Inside a benchtop oven, a deck holds up the hot chamber and roofs the mains wiring. 400 a year. Coordinates in mm: back from the cabinet front, left (+) or right (-) of centre, up from the underside.

Chamber, heaters and trays weigh about 55 kg. They stand on four 16 mm ceramic spacers with M6 screws, 14 mm spring washers under their heads, at 188 and 348 back, ±140, undersides 69.5 up. The chamber is held 47 back and grows rearwards, 200 K hotter than the deck.

The base's floor is 2 up, with screws from below at 90, 310 and 530 back, ±210. Its rear flange is 16 high.

A face 557.6 back holds the cord's bush (14 x 12.6 opening, -95) and an M10 breaker (-40), both 42 up.

Leads and a capillary pass up through 12 mm grommets at (128, ±162.5), (408, ±162.5), (452, -160), (488, 169.5) and (504, 90). Below hang a terminal block, the capillary, tied cables and three earth points. The deck may reach 77 °C.

A bridge with a clear bay beneath it suits one folded sheet: a hat section of 2 mm galvanised steel, cut by laser and bent. Only its rear tab shows, so zinc is protection enough, and the bare metal makes good contact at the earth studs.

The webs stand 199 mm each side of centre, 59 mm outside the chamber's feet. Half the weight bends the top: 270 N × 59 / (268 × 2² / 6) = 89 MPa, if the load spreads at 45° from the feet to the webs, over 294 mm less two slots. Soft galvanised sheet yields from about 140 MPa, so the top holds. Flanges turned outwards take the base screws and leave the bay clear.

The chamber's rear feet move 301 × 17e-6 × 200 = 1.0 mm. Slots of 13 x 9 mm, lying front to back, let the M6 screws travel with them.

A tab 110 mm wide turns down at the rear to hold cord and breaker, ending 1 mm above the base's flange. Pairs of 8 x 3 mm slots leave bridges for cable ties, so the looms need no separate clips.

The model, in build123d:

```python
"""Deck. x runs back from the cabinet's front, y to the left, z up from the bench, 20 below the cabinet's underside."""

from build123d import *

UP = (0, 0, 1)
DOWN = (0, 0, -1)
REAR = (1, 0, 0)
BOTH = (-1, 1)
PILOT = 3.3
DEPTH = 560
FOOT_H = 20
SKIN = 1.2
SHEET = 2
AXIS = 300
BASE_H = 16
FLANGE = 20
FLOOR = FOOT_H + SHEET
HALF = 152.5
WALL = 3
BACK_X = 488
BACK_T = 8
OUTER = HALF + WALL
BANDS = (188, 348)
BAND_H = 25
LEG_H = 27
LEG_Y = 140
SPACER_H = 3
MOUNT_HOLE = 9
MOUNT_SLOT = 13
JACKET = OUTER + BAND_H
DECK_Z, DECK_HALF, DECK_X = AXIS - JACKET - LEG_H - SPACER_H, 200, (66, DEPTH - 2 * SKIN)
HEATER_X = (128, 408)
HEATER_T = 8
SPREADER_T = 3
HOT_FACE = OUTER + SPREADER_T
SENSOR_X = 452
BULB_D = 3
CAPILLARY_Y = -182
SPARE_X = 270
CONTROL_Z = 62
CORD_Y = -95
BREAKER_Y = -40
EAR = 16
EAR_T = 1.5


def at(x, y, z, axis=UP):
    """A place whose z points along axis; its x is the product's x, or y if the axis lies along x."""
    return Plane((x, y, z), (0, axis[0], 0) if axis[0] else (1, 0, 0), axis).location


LEGS = [at(x, s * LEG_Y, DECK_Z) for x in BANDS for s in BOTH]
CHAMBER_EARTH = at(BACK_X + BACK_T, 90, 190, REAR)
GROMMETS = [at(x, s * (HOT_FACE + HEATER_T / 2), DECK_Z) for s in BOTH for x in HEATER_X]
GROMMETS += [at(SENSOR_X, -HOT_FACE - BULB_D / 2, DECK_Z), at(BACK_X, HOT_FACE + 11, DECK_Z), at(BACK_X + BACK_T + 8, CHAMBER_EARTH.position.Y, DECK_Z)]
CORD_BUSH, BREAKER = (at(DECK_X[1], y, CONTROL_Z, REAR) for y in (CORD_Y, BREAKER_Y))
DECK_EARTHS = [at(x, y, DECK_Z, DOWN) for x, y in ((490, -175), (470, 50), (130, 110))]  # the first is for the cord alone
BLOCK = at(265, 0, DECK_Z - SHEET, DOWN)
BLOCK_SCREWS = [BLOCK * Pos(s * 46, 0, 4) for s in BOTH]
LOOM_TIES = [at(x, y, DECK_Z - SHEET, DOWN) * Rot(0, 0, a) for x, y, a in ((120, -45, 0), (210, -45, 0), (330, -45, 0), (440, -45, 0), (440, 90, 90))]
LEAD_TIES = [at(x, s * 100, DECK_Z - SHEET, DOWN) * Rot(0, 0, 90) for s in BOTH for x in (160, 375)]
CAPILLARY_CLIPS = [at(x, CAPILLARY_Y, DECK_Z - SHEET, DOWN) * Rot(0, 0, -90) for x in (SPARE_X + 45, SPARE_X - 45, 100)]
CLIP_SCREWS = [p * Pos(EAR, 0, EAR_T) for p in CAPILLARY_CLIPS]
DECK_SCREWS = [at(x, s * (DECK_HALF + 10), FOOT_H, DOWN) for x in (90, 310, 530) for s in BOTH]


def fold(plane, points, t, length):
    """Sheet of thickness t, bent at a radius of t along a centre line, centred on the plane."""
    here, *corners = map(Vector, points)
    with BuildPart() as strip:
        with BuildSketch(plane):
            with BuildLine():
                for corner, onward in zip(corners, corners[1:]):
                    start, end = (corner + (p - corner).normalized() * 1.5 * t for p in (here, onward))
                    TangentArc(start, end, tangent=Line(here, start) % 1)
                    here = end
                Line(here, corners[-1])
            trace(line_width=t)
        extrude(amount=length / 2, both=True)
    return strip.part


def pierce(places, d):
    """Holes through the sheet that lies at these places."""
    with Locations(*places):
        Cylinder(d / 2, 14, mode=Mode.SUBTRACT)


m, (x0, x1) = SHEET / 2, DECK_X
hat = [(DECK_HALF + FLANGE, FLOOR + m), (DECK_HALF - m, FLOOR + m), (DECK_HALF - m, DECK_Z - m)]
with BuildPart() as deck:
    add(fold(Plane.YZ.offset((x0 + x1 - 5) / 2), hat + [(-y, z) for y, z in hat[::-1]], SHEET, x1 - 5 - x0))
    add(fold(Plane.XZ.offset(-(CORD_Y + BREAKER_Y) / 2), [(x1 - 20, DECK_Z - m), (x1 - m, DECK_Z - m), (x1 - m, FOOT_H + BASE_H + 1)], SHEET, 110))
    with BuildSketch(Plane(CORD_BUSH)):
        Circle(7)
        Rectangle(14, 12.6, mode=Mode.INTERSECT)
    extrude(amount=-SHEET, mode=Mode.SUBTRACT)
    with BuildSketch(*LEGS):
        SlotOverall(MOUNT_SLOT, MOUNT_HOLE)
    extrude(amount=-SHEET, mode=Mode.SUBTRACT)
    with BuildSketch(*LOOM_TIES, *LEAD_TIES):
        with GridLocations(0, 7, 1, 2):
            SlotOverall(8, 3)  # a bridge for a cable tie
    extrude(amount=-SHEET, mode=Mode.SUBTRACT)
    pierce(GROMMETS, 12)
    pierce(DECK_SCREWS + BLOCK_SCREWS + CLIP_SCREWS, PILOT)
    pierce([BREAKER], 10.3)
    pierce(DECK_EARTHS, 4)

result = deck.part
```
